We need a tie between the two side plates of a small rover, 20 a year. Four sit in each hull, and I want one part for all four places.

The plates' inner faces are 124.9 mm apart. Each has one countersunk M3 x 10 screw per bar, through 3 mm of plate, on a line 4.8 mm above the belly sheet. From the middle of the hull, the belly sheet is screwed up into every bar with M3 at 45 mm to either side. Two of the bars also take the battery's hatch, M3 at 20 mm to either side. The hatch's channel ends 7 mm from the bar's centre line, so the bar must stay within that.

The hatch is also the skid. If the rover lands on it, one bar may take 260 N through the two hatch screws.

A length of square aluminium bar does this with one saw cut and a drilling jig. The 9.525 mm (3/8 inch) size puts its centre on the plates' screw line when it lies on the belly, and stays 2.2 mm clear of the battery channel.

Under 260 N, each hatch screw brings 130 N at 42.5 mm from the bar's end, so the middle sees 5.5 N m. Less the 3 mm hole, the section has about 99 mm³, which gives 56 MPa, far below what 6061 bears.

Each end is tapped M3, 8.5 mm deep, and the screws reach 7 mm in. The drilled end stops over 5 mm short of the nearest cross hole. All four cross holes, at 20 and 45 mm to either side, go right through every bar. Two of the bars don't use the inner pair, but one part and one jig then serve all four places.

CAD program (OpenSCAD, mm):

```openscad
// Cross bar. Ties the side plates together and carries the belly and the battery's cradle.

$fn = 96;

PLATE_T = 3.04;
BAR = 9.525;
PITCH = 0.5;  // M3
RAIL_X = 65.5;
PLATE_X = RAIL_X - PLATE_T;
CRADLE_SCREWS_X = [-20, 20];
BELLY_SCREWS_X = [-45, 45];
BAR_TAP = 8.5;
eps = 0.01;

function drill_depth(depth) = depth + 2.5 * PITCH;

// A hole down from the origin.
module bore(d, depth) {
    translate([0, 0, -depth - eps])
        cylinder(d = d, h = depth + 2 * eps);
}

// A blind tapped hole, with its core drilled on past the thread.
module tapped(thread, depth) {
    core = thread - PITCH;
    drilled = drill_depth(depth);
    rotate_extrude()
        polygon([
            [0, eps],
            [thread / 2, eps],
            [thread / 2, -depth],
            [core / 2, -depth],
            [core / 2, -drilled],
            [0, -drilled - core / 2 / tan(59)]
        ]);
}

difference() {
    translate([-PLATE_X, -BAR / 2, 0])
        cube([2 * PLATE_X, BAR, BAR]);

    for (side = [-1, 1])
        translate([side * PLATE_X, 0, BAR / 2])
            rotate([0, side * 90, 0])
                tapped(3, BAR_TAP);

    for (x = concat(CRADLE_SCREWS_X, BELLY_SCREWS_X))
        translate([x, 0, BAR])
            bore(3, BAR);
}
```
